In one pole of a 35 A breaker this part carries the load current and must, by its own heat, push a trip bar the 1.3 mm after which its latch lets go: never at 1.05 times rated current, always at 1.2 times, as the E curve of a selective main breaker asks. It is joined to the foot of a Z-shaped copper terminal bar, which offers a landing 10.4 mm long and 19 mm wide in front of its upright. The trip bar's end stands 4.2 mm from the upright's inner face, 38.5 mm above the landing and 3 mm in from the bar's edge. There an M2 x 4 set screw, reached through a 3 mm hole in the upright, must adjust the trip point after assembly. A 6 mm² copper braid joins 34.5 mm above the landing. The yearly number is 300,000.

The strip must heat itself, but not waste power. I take a low-resistance bimetal, 6 mm wide and 1.2 mm thick. Over the 34 mm between foot and braid it has about 1.65 milliohm, which makes 2 W at 35 A.

From the foot to the screw about 37 mm are free to bend. At 14 millionths per kelvin the tip moves 14e-6 x 37² / 1.2 = 0.016 mm per kelvin, or 1.6 mm for 100 K. The trip bar's 1.3 mm take about 80 K. The side of the bimetal that expands more is the outside of the bend, toward the upright, so heat bends the tip toward the trip bar. Made the other way round, the strip bends away from the trip bar and never trips, yet it has the same shape. So the first piece stamped from each coil of strip is held by its foot and warmed: its tip must move toward the inside of the bend. The exact trip point has to be set and tested.

The set screw needs more thread than the strip's 1.2 mm, which is three turns of M2. A collar drawn from the strip, 3.2 mm across and 0.8 high, makes it five. Behind the collar 1.4 mm stay free to the upright.

The piece is stamped, tapped and bent once, at an inner radius of 1.5 mm, so foot and tongue are one strip.

The model, in FreeCAD:

```python
"""Main bimetal. The screw in its tip sets the overload trip in the closed pole, and is sealed with lacquer.
Up is +y. The terminal bar's landing lies at y = 25.2, its upright's inner face at x = 88.9 and its edge at z = 4"""

import math

import FreeCAD as App
import Part
from FreeCAD import Vector

TRIP_BAR_Y = (62.2, 65.2)
BIMETAL_X, SCREW_AT, SCREW_D, COLLAR = 85.5, (sum(TRIP_BAR_Y) / 2, 7), 2, 0.8
MAIN_BIMETAL = dict(path=[(79, 25.8), (BIMETAL_X + 0.6, 25.8), (BIMETAL_X + 0.6, 67.2)], thick=1.2, radius=1.5, z=(4, 10))


def strip(path, thick, radius, z):
    """Strip along +x, then bent up to +y; the radius is on the inside of the bend."""
    (x_start, y_low), (x_bend, _), (_, y_end) = path
    half = thick / 2
    bottom, top = y_low - half, y_low + half
    inside, outside = x_bend - half, x_bend + half
    cx, cy = inside - radius, top + radius
    outer = radius + thick
    diagonal = math.sqrt(0.5)

    a = Vector(x_start, bottom, z[0])
    b = Vector(cx, bottom, z[0])
    c = Vector(outside, cy, z[0])
    d = Vector(outside, y_end, z[0])
    e = Vector(inside, y_end, z[0])
    f = Vector(inside, cy, z[0])
    g = Vector(cx, top, z[0])
    h = Vector(x_start, top, z[0])
    outer_mid = Vector(cx + outer * diagonal, cy - outer * diagonal, z[0])
    inner_mid = Vector(cx + radius * diagonal, cy - radius * diagonal, z[0])

    edges = [
        Part.LineSegment(a, b).toShape(),
        Part.Arc(b, outer_mid, c).toShape(),
        Part.LineSegment(c, d).toShape(),
        Part.LineSegment(d, e).toShape(),
        Part.LineSegment(e, f).toShape(),
        Part.Arc(f, inner_mid, g).toShape(),
        Part.LineSegment(g, h).toShape(),
        Part.LineSegment(h, a).toShape(),
    ]
    return Part.Face(Part.Wire(edges)).extrude(Vector(0, 0, z[1] - z[0]))


back = BIMETAL_X + MAIN_BIMETAL["thick"]
bimetal = strip(**MAIN_BIMETAL)  # the side that expands more is the outside of the bend, toward the upright
collar = Part.makeCylinder((SCREW_D + MAIN_BIMETAL["thick"]) / 2, COLLAR, Vector(back, *SCREW_AT), Vector(1, 0, 0))
bimetal = bimetal.fuse(collar)
screw_hole = Part.makeCylinder(SCREW_D / 2, back + COLLAR - BIMETAL_X, Vector(BIMETAL_X, *SCREW_AT), Vector(1, 0, 0))  # M2
bimetal = bimetal.cut(screw_hole).removeSplitter()

result = bimetal
Part.show(result)
```
